The base of our robot arm has a round service opening on each side, and each needs a closing plate: 800 a year.

Measure up from the floor and sideways from the opening's middle. The opening is 72 mm across, centred 54 mm up. An 80 × 2 mm O-ring lies round it in a groove in the base. Four M3 threads, 6 mm deep, stand at ±44 mm, 14 up, and at ±38 mm, 88 up. The machined face is 114 mm wide at the floor and 109 at its top, 105 mm up, where its corners are rounded to 31 mm.

The plate meets the base metal to metal. It must keep out water at a depth of 1 m, and coolant and boots will hit it. On one side a small battery is stuck to its back. Nothing may stand proud that could catch a foot.

Water at 1 m presses with 0.01 N/mm² on the 80 mm circle, which is only 50 N. Flatness and dents matter more than strength, so a plain flat sheet is enough: stainless 304, 3.04 mm thick, laser-cut and then countersunk. It needs no paint that a boot could chip.

The countersinks for M3 go about 1.7 mm deep, so some 1.4 mm of full metal stays under each head, and the heads lie flush.

The outline is 108 mm wide and runs from 4 to 104 mm above the floor. The gap below keeps the plate clear of the floor when the base is bolted down. Its top corners have a 30 mm radius, to follow the face they sit on. There are no other holes, so the O-ring seals against an unbroken back, and the battery has a flat place to stick.

CAD program (CadQuery, mm):

```python
"""Side plate."""

import cadquery as cq

CLEAR = {2.5: 2.9, 3: 3.4, 4: 4.5, 5: 5.5, 6: 6.6, 8: 9, 16: 18}
COUNTERSINK = {2.5: 5.6, 3: 6.72}  # ISO 10642
SIDE_WIDTH = 108
SIDE_LOW = 4
SIDE_HIGH = 104
SIDE_CORNERS = (8, 30)
SIDE_SCREWS = [(-44, 14), (44, 14), (-38, 88), (38, 88)]
SIDE_PLATE = 3.04
PLATE_M = 3


plate = (
    cq.Workplane("XY")
    .center(0, (SIDE_LOW + SIDE_HIGH) / 2)
    .rect(SIDE_WIDTH, SIDE_HIGH - SIDE_LOW)
    .extrude(SIDE_PLATE)
    .edges("|Z").edges("<Y").fillet(SIDE_CORNERS[0])
    .edges("|Z").edges(">Y").fillet(SIDE_CORNERS[1])
    .faces(">Z").workplane(origin=(0, 0, SIDE_PLATE))
    .pushPoints(SIDE_SCREWS)
    .cskHole(CLEAR[PLATE_M], COUNTERSINK[PLATE_M], 90)
)

result = plate
```
